We build a servo motor's stator from twelve separately wound teeth, closed into a ring afterwards. Design the sheet for the eight teeth that carry no bolt. Each needs a stack 25 mm high, so 400,000 stacks a year. The same die adds three smaller sheets at each end of the stack, dimpled alike, but the rearmost has 1.2 mm holes in place of dimples.

From the motor's axis: the rotor is 30 mm across and wants 0.5 mm of air gap; the ring's outside may be 59.1 mm. Neighbouring teeth meet at ±15 degrees from the tooth's middle, and must line up by themselves before they are welded outside. Each tooth carries 85 turns of 0.425 mm wire between radii of 17.3 and 24.5 mm, over film 0.25 mm thick.

The gap field peaks near 0.85 T and alternates at up to 333 Hz. The stacks should reach the winder as firm packs.

At 333 Hz a 0.5 mm sheet of M400-50A keeps eddy losses moderate without the price of thinner strip. Fifty sheets make 25 mm. One progressive die blanks them and presses two 1.2 mm dimples of each sheet into the next, so packs come out whole. The holed sheet at the rear keeps each pack from locking onto its neighbour in the die.

The tooth is 4.4 mm wide. It gathers the flux of an 8.1 mm pitch: 0.85 × 0.83 × 8.1 / 4.4 = 1.3 T, where 0.83 is the field's mean over that pitch. This leaves room for the current's own field. A 6.8 mm shoe collects that flux and holds the coil in; it leaves slot openings of 1.3 mm.

The slot ends at 25 mm, with 4.55 mm of yoke behind the tooth and 3.7 at the joints. A round tongue of radius 0.61 on one flank enters a groove of 0.65 on the next tooth, which lines up the ring for welding. Slot corners have a radius of 0.5 for the film to follow.

The model, in FreeCAD:

```python
"""Plain lamination."""

import FreeCAD as App
import Part
from FreeCAD import Vector
from math import cos, radians, sin, sqrt, tan

BODY_R = 29.7
SLOTS = 12
SHEET_T = 0.5
COAT_T = 0.15
BORE_R, TOOTH_W, SHOE_W, SHOE_TIP_X, SHOE_X, SLOT_X, SLOT_CORNER = 15.5, 4.4, 6.8, 15.8, 17, 25, 0.5
TONGUE_AT, TONGUE_R, TONGUE_PLAY = 28.3, 0.65, 0.04
DIMPLE_XS, DIMPLE_D, DIMPLE_H = (17.3, 22.5), 1.2, 0.25


def polar(r, angle):
    return Vector(r * cos(radians(angle)), r * sin(radians(angle)), 0)


DIMPLES = [Vector(x, 0, 0) for x in DIMPLE_XS]


def discs(places, d, height):
    return [Part.makeCylinder(d / 2, height, place) for place in places]


HALF_SLOT = 180 / SLOTS


def tooth_outline(r):
    """One segment of the stator: shoe, tooth and yoke out to r."""
    joint = SLOT_X * tan(radians(HALF_SLOT))
    tip = sqrt(BORE_R**2 - (SHOE_W / 2) ** 2)
    upper = [
        Vector(tip, SHOE_W / 2, 0),
        Vector(SHOE_TIP_X, SHOE_W / 2, 0),
        Vector(SHOE_X, TOOTH_W / 2, 0),
        Vector(SLOT_X, TOOTH_W / 2, 0),
        Vector(SLOT_X, joint, 0),
        polar(r, HALF_SLOT),
    ]
    lower = [Vector(p.x, -p.y, 0) for p in upper]
    yoke = Part.Arc(lower[-1], Vector(r, 0, 0), upper[-1]).toShape()
    bore = Part.Arc(upper[0], Vector(BORE_R, 0, 0), lower[0]).toShape()
    edges = Part.makePolygon(lower).Edges + [yoke] + Part.makePolygon(upper[::-1]).Edges + [bore]
    return Part.Face(Part.Wire(edges))


# A sheet of the stack that shows, with a tongue and a groove for its neighbours
sheet = tooth_outline(BODY_R - COAT_T).extrude(Vector(0, 0, SHEET_T))
corners = [
    e for e in sheet.Edges
    if abs(e.CenterOfMass.z - SHEET_T / 2) < 1e-6 and abs(abs(e.CenterOfMass.y) - TOOTH_W / 2) < 1e-6
]
sheet = sheet.makeFillet(SLOT_CORNER, corners)
sheet = sheet.fuse(Part.makeCylinder(TONGUE_R - TONGUE_PLAY, SHEET_T, polar(TONGUE_AT, HALF_SLOT)))
sheet = sheet.cut(Part.makeCylinder(TONGUE_R, SHEET_T, polar(TONGUE_AT, -HALF_SLOT)))

sheet = sheet.multiFuse(discs(DIMPLES, DIMPLE_D, SHEET_T + DIMPLE_H)).removeSplitter()
sheet = sheet.cut(Part.makeCompound(discs(DIMPLES, DIMPLE_D, DIMPLE_H)))

result = sheet.removeSplitter()
Part.show(result)
```
